We need a bracket that carries a boxed wheel drive at the foot of a rover's leg. Datum: the wheel's axis at the drive's outer face; y outboard, z up, x toward the rover's middle.

- Drive: x = -11 to 25, z = ±11, corners of 1.5 mm, rear face at y = -36.2. It slides in from outboard, and its front 11 mm stay outside. A half-round groove of 2.1 mm radius runs down its end at x = 25. Four M2 × 20 screws enter from the rear at x = -8 and 22, z = ±8.
- At the rear: a plug 4.3 wide and 10.8 high at x = -3.5, its latch on the -x side, and motor terminals and leads between x = 4 and 15, z = ±5, standing out 2.3 mm.
- Leg: 12 mm tube ending at (25.1, -26.1, 19.7), rising 24.5° toward +x and -y, at 45° in plan. A level vee notch, 4 wide and 3 deep, crosses its end. Two thin cables leave it.

The wheel takes 7 N upward and 2.3 N sideways at y = 6, z = -50. The drive turns it with up to 250 N mm. Sand. Four a year.

The tube meets the drive at a compound angle, which would be awkward to machine and is easy to sinter. The material is PA12, built with the sleeve's mouth up.

A sleeve with 1.6 mm walls and 0.2 mm of play holds the drive. A rib of 1.9 mm radius enters the groove, so the drive can't go in reversed. At the back, 3 mm bosses seat the four screws, an opening passes the plug, and a blister 3.3 mm deep clears the terminals.

A bump gives 7 × 41 = 290 N mm at the tube's end, and the side force up to 2.3 × 74 = 170. If the wheel jams, the drive pushes on the ground with 250 / 50 = 5 N, which adds up to 5 × 77 = 385. Over the 18 mm socket the three together are a couple of about 47 N at most. Tapered struts carry it to the sleeve's edges, and a small truss stiffens the roof.

Windows in the floor let sand fall out. Teeth in the socket fill the tube's notch and set the wheel's direction. A bar above the truss takes a cable tie.

CAD program (build123d, mm):

```python
"""Wheel bracket B. Front right and rear left."""

import math
from build123d import *

WHEELBASE, TRACK = 514, 528
PLAY = 0.2  # a side, round printed pieces
M2_CLEAR = 2.4
HANG = Align.CENTER, Align.CENTER, Align.MAX
WHEEL_W = 20
HUB_GAP, WEB_IN = 1, 5  # from gear cover to web, and from the rim's inboard edge to the web
AXLE_Z = 49.65  # each wheel rests on two cleats
RIB_T = 2.4
TUBE_D = 12
LEG_L = 190
LEG_SLOPE = 24.5
SOCKET_D, SOCKET_BORE, WIRE_BORE = 15, 12.3, 10  # the bore leaves 0.15 a side for epoxy
LAND_D, LAND_W, LANDS = 12.05, 2, 3  # lands in each socket hold the tube straight while it cures
NOTCH_W, NOTCH_L, END_GAP = 4, 3, 0.3  # a vee across each end of the tube seats on two teeth, and sets toe and camber
MOUTH_R, MOUTH_Z = 176, 138.6  # where a leg leaves the socket at its upper end: from the rover's middle, and above the ground
SHOULDER_DEPTH = 23
BRACKET_DEPTH = 18
CASE_H, CASE_X0, CASE_R = 22, -25, 1.5
CASE_X1 = CASE_H / 2
KEY_D = 4.2  # a groove down the motor's end takes the bracket's rib, so the drive goes in one way only
COVER_T = 10
BLOCK_T = 13.5
CAP_L = 12.7
BLOCK_Z = -COVER_T - BLOCK_T
CAP_Z = BLOCK_Z - CAP_L
CASE_SCREWS = [(x, y) for x in (8, -22) for y in (-8, 8)]
SENSOR_SOCKET_X = 3.5
GH_L = 10.75
GH_W = 4.25
SLEEVE_WALL, SLEEVE_FRONT, BACK_WALL, BACK_BOSS = 1.6, -11, 1.8, 3
BLISTER_X, BLISTER_L, BLISTER_W, BLISTER_H, BLISTER_WALL = -9.5, 14, 11.6, 3.3, 1.2  # room for the motor's terminals
TRUSS_NODE, TRUSS_D, TRUSS_BLEND = (-9, -23, 17), 3.4, 6
SADDLE_H, SADDLE_TURN = 5.5, -30  # a bar over the node takes the loom's tie
TIE_W = 2.5
TIE_T = 1
TIE_BAR = 2
DRIVE_AT = Vector(WHEELBASE / 2, (TRACK - WHEEL_W) / 2 + WEB_IN - HUB_GAP, AXLE_Z)
LEG_WAY = Vector(math.cos(math.radians(LEG_SLOPE)), 0, -math.sin(math.radians(LEG_SLOPE)))
LEG_TOP = Vector(MOUTH_R, 0, MOUTH_Z) - LEG_WAY * SHOULDER_DEPTH
SADDLE = Pos(Vector(TRUSS_NODE) + Vector(0, 0, SADDLE_H)) * Rot(0, 0, SADDLE_TURN)


def strut(a, b, d_a, d_b):
    """A round strut from a to b, tapered or straight."""
    way = Vector(b) - Vector(a)
    plane = Plane(a, z_dir=way)
    return Solid.make_cylinder(d_a / 2, way.length, plane) if d_a == d_b else Solid.make_cone(d_a / 2, d_b / 2, way.length, plane)


def case_outline(grow=0, keyed=True):
    """The drive's section, which the sleeve follows with some play."""
    with BuildSketch(mode=Mode.PRIVATE) as outline:
        with Locations(((CASE_X0 + CASE_X1) / 2, 0)):
            RectangleRounded(CASE_X1 - CASE_X0 + 2 * grow, CASE_H + 2 * grow, max(CASE_R + grow, 0.5))
        if keyed:
            with Locations((CASE_X0, 0)):
                Circle(KEY_D / 2 - grow, mode=Mode.SUBTRACT)
    return outline.sketch


def notch(grow=0):
    """The vee across a leg tube's end, along x; z runs into the tube."""
    with BuildPart(mode=Mode.PRIVATE) as vee:
        with BuildSketch(Plane.YZ):
            half = NOTCH_W / 2 * (1 + grow / NOTCH_L)
            Polygon((-half, -grow), (half, -grow), (0, NOTCH_L), align=None)
        extrude(amount=SOCKET_D / 2, both=True)
    return vee.part


def leg_room(end, way, depth):
    """What a socket leaves free for a leg tube that ends at end and runs along way; the teeth stand at the two sides."""
    with BuildPart(mode=Mode.PRIVATE) as room:
        with BuildSketch(Plane.XY.offset(-END_GAP)):
            Circle(SOCKET_BORE / 2)
            with PolarLocations(TUBE_D / 2, LANDS, 90):
                Rectangle(2, LAND_W, mode=Mode.SUBTRACT)
            Circle(LAND_D / 2)
        extrude(amount=END_GAP + depth)
        with Locations((0, 0, depth)):
            Cone(TUBE_D / 2 - 0.1, SOCKET_BORE / 2 + 0.4, 0.8, align=HANG)
        add(notch(END_GAP), mode=Mode.SUBTRACT)
    return Plane(end, x_dir=Vector(0, 0, 1).cross(way), z_dir=way) * room.part


def tie_bar():
    """A gap in a rib along x, and a round bar across it for a cable tie, in the part being built."""
    Box(TIE_W + 1, RIB_T + 1, TIE_BAR + 2 * (TIE_T + 1), mode=Mode.SUBTRACT)
    Cylinder(TIE_BAR / 2, TIE_W + 4, rotation=(0, 90, 0))


def make_bracket_a():
    """The mirror image, for front left and rear right. The origin is the brief's datum, but x runs away from the rover's middle; y runs outboard, z up."""
    section = lambda z: Plane((0, z, 0), x_dir=(1, 0, 0), z_dir=(0, 1, 0))
    way = LEG_WAY.rotate(Axis.Z, 45)
    floor = (LEG_TOP + LEG_WAY * LEG_L).rotate(Axis.Z, 45) - DRIVE_AT
    mouth, heart = floor - way * BRACKET_DEPTH, floor - way * 8
    half, back = CASE_H / 2 + PLAY + SLEEVE_WALL, CAP_Z - BACK_WALL
    inner, outer, near, far = CASE_X0 - 0.6, CASE_X1 + 0.4, back + 1.5, SLEEVE_FRONT - 2
    eaves = [(inner, far, half - 0.8), (outer, far, half - 0.8), (outer, near, half - 0.8)]
    back_strut = strut(heart, eaves[2], 7, 3.8)
    with BuildPart() as crotch:  # the socket flows into the strut along the back
        add([strut(mouth, floor + way * BRACKET_DEPTH, SOCKET_D, SOCKET_D), back_strut])
        fillet(crotch.edges().filter_by(GeomType.BSPLINE), TRUSS_BLEND)
        split(bisect_by=Plane(floor + way * 1.8, z_dir=way), keep=Keep.BOTTOM)
    with BuildPart() as bracket:
        with BuildSketch(section(back)):
            add(case_outline(PLAY + SLEEVE_WALL, keyed=False))
        extrude(amount=SLEEVE_FRONT - back)
        with BuildSketch(Plane.XY.offset(half)):  # window in the roof, under the wires
            Polygon((inner + 3, near + 5), (TRUSS_NODE[0] - 2, TRUSS_NODE[1]), (inner + 3, far - 2), align=None)
        extrude(amount=-3, mode=Mode.SUBTRACT)
        with BuildSketch(Plane.XY.offset(-half)):  # sand falls out through the floor
            for y in (near + 3, far - 2):
                Polygon((inner + 7, y), (outer - 7, y), ((inner + outer) / 2, (near + far) / 2 + math.copysign(2, y - TRUSS_NODE[1])), align=None)
        extrude(amount=3, both=True, mode=Mode.SUBTRACT)
        add(crotch.part)
        add(strut(heart, eaves[0], 12, 4.6))
        add(back_strut)
        add(strut(heart, TRUSS_NODE, 7, 3.8))
        add(strut(heart, (inner, near, -4), 11, 3))
        for corner in eaves:
            add(strut(TRUSS_NODE, corner, TRUSS_D, TRUSS_D))
        extrude(Face(Wire.make_polygon([TRUSS_NODE, *eaves[1:]])), 0.6, both=True)  # the truss's outer bay is closed
        with Locations(*eaves, TRUSS_NODE):
            Sphere(2.5)
        with Locations(SADDLE):
            Box(TIE_W + 4, RIB_T, SADDLE_H + 1, align=HANG)
            tie_bar()
        with BuildSketch(section(back)):  # blister over the motor's terminals
            with Locations((BLISTER_X, 0)):
                RectangleRounded(BLISTER_L + 2 * BLISTER_WALL, BLISTER_W + 2 * BLISTER_WALL, 3)
        extrude(amount=BACK_WALL - BLISTER_H - BLISTER_WALL)
        with BuildSketch(section(back)):
            with Locations(*CASE_SCREWS):
                Circle(2.4)
        extrude(amount=BACK_WALL - BACK_BOSS)
        with BuildSketch(section(CAP_Z)):
            add(case_outline(PLAY))
        extrude(amount=-CAP_Z, mode=Mode.SUBTRACT)
        for z, grow in ((SLEEVE_FRONT - 0.5, PLAY), (SLEEVE_FRONT, PLAY + 0.5)):  # lead-in
            with BuildSketch(section(z)):
                add(case_outline(grow))
        loft(mode=Mode.SUBTRACT)
        with BuildSketch(section(CAP_Z)):
            with Locations((BLISTER_X, 0)):
                RectangleRounded(BLISTER_L, BLISTER_W, 3 - BLISTER_WALL)
        extrude(amount=-BLISTER_H, mode=Mode.SUBTRACT)
        with BuildSketch(section(CAP_Z)):
            with Locations((SENSOR_SOCKET_X, 0)):
                Rectangle(GH_W + 1.4, GH_L + 1)
                Rectangle(GH_W + 2, 6, align=(Align.MIN, Align.CENTER))  # a fingernail reaches the plug's latch
            with Locations(*CASE_SCREWS):
                Circle(M2_CLEAR / 2)
        extrude(amount=-6, mode=Mode.SUBTRACT)
        with BuildSketch(section(CAP_Z - BACK_BOSS)):  # room for the screw heads
            with Locations(*CASE_SCREWS):
                Circle(2.2)
        extrude(amount=-12, mode=Mode.SUBTRACT)
        add(strut(mouth - way * 3, mouth, SOCKET_BORE, SOCKET_BORE), mode=Mode.SUBTRACT)
        add(leg_room(floor, -way, BRACKET_DEPTH), mode=Mode.SUBTRACT)
        add(strut(floor - way * NOTCH_L, floor + way * 6, WIRE_BORE, WIRE_BORE), mode=Mode.SUBTRACT)
    return bracket.part


other = make_bracket_a()
with BuildPart() as bracket:
    add(other)
    mirror(about=Plane.YZ, mode=Mode.REPLACE)

result = bracket.part
```
